A cleanroom machine of up to 350 kg stands on four castors, and this upright forms each corner of its welded frame. Measured up from the post's foot, 31.75 mm square rails meet it with their tops at 31.75 and 580, and at the two front corners also at 800. The castor's plate is welded under the foot. Its swivel axis lies 50 mm along the cabinet and 45 mm across it from the outer corner, and the wheel can trail 22 mm further. On an uneven floor two diagonally opposite castors can carry nearly everything, 1720 N each, and people push the cabinet along its length. At the front corners a door's gas spring pushes with 160 N on a welded boss with a 10 mm spigot, 135 up on the face toward the other end of the cabinet. 160 are needed a year.

The frame is welded, so the post is mild steel tube, sawn to 800 and powder coated with the rest. The section is 44.45 x 31.75 with a 3 mm wall. The narrow side matches the rails, so their faces lie flush. The deep side lies along the cabinet, where the frame has no diagonals and is pushed; it is 1.7 times as stiff that way.

The castor stands off the post's centre. With the wheel trailing the worst way, 1720 N bends and presses the tube to about 38 MPa even without help from the rails, so stiffness and weldability set the wall rather than strength.

One 10.2 hole through the inner wall, 135 up, locates the spring boss's spigot for welding. Only the front posts use it. Drilling all four keeps one piece for every corner, and half a turn about its long axis makes a left post a right one.

The model, in build123d:

```python
"""Corner post."""

from build123d import *

AXES = {"X": (1, 0, 0), "Y": (0, 1, 0), "Z": (0, 0, 1)}


def about(size, middle=0):
    return middle - size / 2, middle + size / 2


TUBE = 31.75
POST_W = 44.45
TUBE_WALL = 3
TUBE_CORNER = 1.5
DEPTH = 915
MID_Y = DEPTH / 2
INSET = 22
CASTOR_H = 92
PAD = (100, 90, 7.94)
FRAME_Z = CASTOR_H + PAD[2]
LEDGE_Z = 900
RAIL_Y = about(DEPTH - 2 * INSET - TUBE, MID_Y)
STRUT_FOOT = (RAIL_Y[0], 235)
STRUT_SPIGOT = 10


def rectangle(u, v, radius=0):
    with BuildSketch() as sketch:
        with Locations((sum(u) / 2, sum(v) / 2)):
            Rectangle(abs(u[1] - u[0]), abs(v[1] - v[0]))
        if radius:
            fillet(sketch.vertices(), radius)
    return sketch.sketch


def circles(d, centres=((0, 0),)):
    with BuildSketch() as sketch:
        with Locations(*centres):
            Circle(d / 2)
    return sketch.sketch


def pad(sketch, axis, span, mode=Mode.ADD):
    plane = {"X": Plane.YZ.offset(span[0]), "Y": Plane.XZ.offset(-span[0]), "Z": Plane.XY.offset(span[0])}[axis]
    extrude(plane * sketch, span[1] - span[0], dir=AXES[axis], mode=mode)


def pocket(sketch, axis, span):
    pad(sketch, axis, span, Mode.SUBTRACT)


def drill(d, span, centres=((0, 0),), axis="Z"):
    pocket(circles(d, centres), axis, span)


def square_tube(axis, span, size=(TUBE, TUBE)):
    pad(rectangle(about(size[0]), about(size[1]), TUBE_WALL + TUBE_CORNER), axis, span)
    pocket(rectangle(about(size[0] - 2 * TUBE_WALL), about(size[1] - 2 * TUBE_WALL), TUBE_CORNER), axis, span)


with BuildPart() as part:
    square_tube("Z", (0, LEDGE_Z - FRAME_Z), (POST_W, TUBE))
    drill(STRUT_SPIGOT + 0.2, (0, POST_W), [(0, STRUT_FOOT[1] - FRAME_Z)], "X")

result = part.part
```
